An electric actuator pushes the lower end of a tilting post through a 12 mm clevis pin. The post's two cheeks stand 60 mm apart inside, but the actuator's rod end is only 25 mm wide. Something has to keep the rod in the middle.
- Fits on the pin, one piece on each side of the rod end.
- The rod must still swing freely on the pin as the post tilts.
- The pin carries the actuator's force, up to 6,800 N. Only small sideways forces reach this piece.
- Slipped in by hand at assembly, under a footplate.
- 80 a year.

The gap on each side is (60 − 25) / 2 = 17.5 mm. A plain sleeve 17.2 mm long fills it and leaves 0.3 mm, so the rod end is never pinched and can wander only that far.

The bore is 12.3 mm, loose on the pin, because the sleeve has to drop into line while the pin is pushed through from the side. The outside is 18 mm. That leaves a wall of 2.85 mm, stiff enough to handle and wide enough to bear on the rod.

With no thrust to carry, strength doesn't choose the material. Aluminium bar turns fast and needs no paint. Both ends have the same 0.5 mm chamfers, so the fitter can't put it in the wrong way round.

The part in build123d (millimetres):

```python
"""Tail sleeve."""

from build123d import *

PIN_D = 12
PIN_HOLE = PIN_D + 0.2
SLEEVE_SIDE = 60


def chamfered(profile):
    """The corners of a turned profile (radius, z); a third number chamfers that corner."""
    points = []
    for before, corner, after in zip(profile[-1:] + profile[:-1], profile, profile[1:] + profile[:1]):
        here = Vector(corner[:2])
        points += [here + (Vector(other[:2]) - here).normalized() * corner[2] for other in (before, after)] if len(corner) > 2 else [here]
    return [(p.X, p.Y) for p in points]


def section(profile):
    with BuildSketch(Plane.XZ) as sketch:
        Polygon(*chamfered(profile), align=None)
    return sketch.sketch


def sleeve(d, bore, length, edge=0.5):
    """The profile of a plain turned sleeve; without a bore, of a pin."""
    inside = (edge,) if bore else ()
    return [(bore / 2, 0, *inside), (d / 2, 0, edge), (d / 2, length, edge), (bore / 2, length, *inside)]


TAIL_SLEEVE = sleeve(18, PIN_HOLE + 0.1, SLEEVE_SIDE / 2 - 12.8)
profile = TAIL_SLEEVE

with BuildPart() as piece:
    revolve(section(profile), Axis.Z)

result = piece.part
```
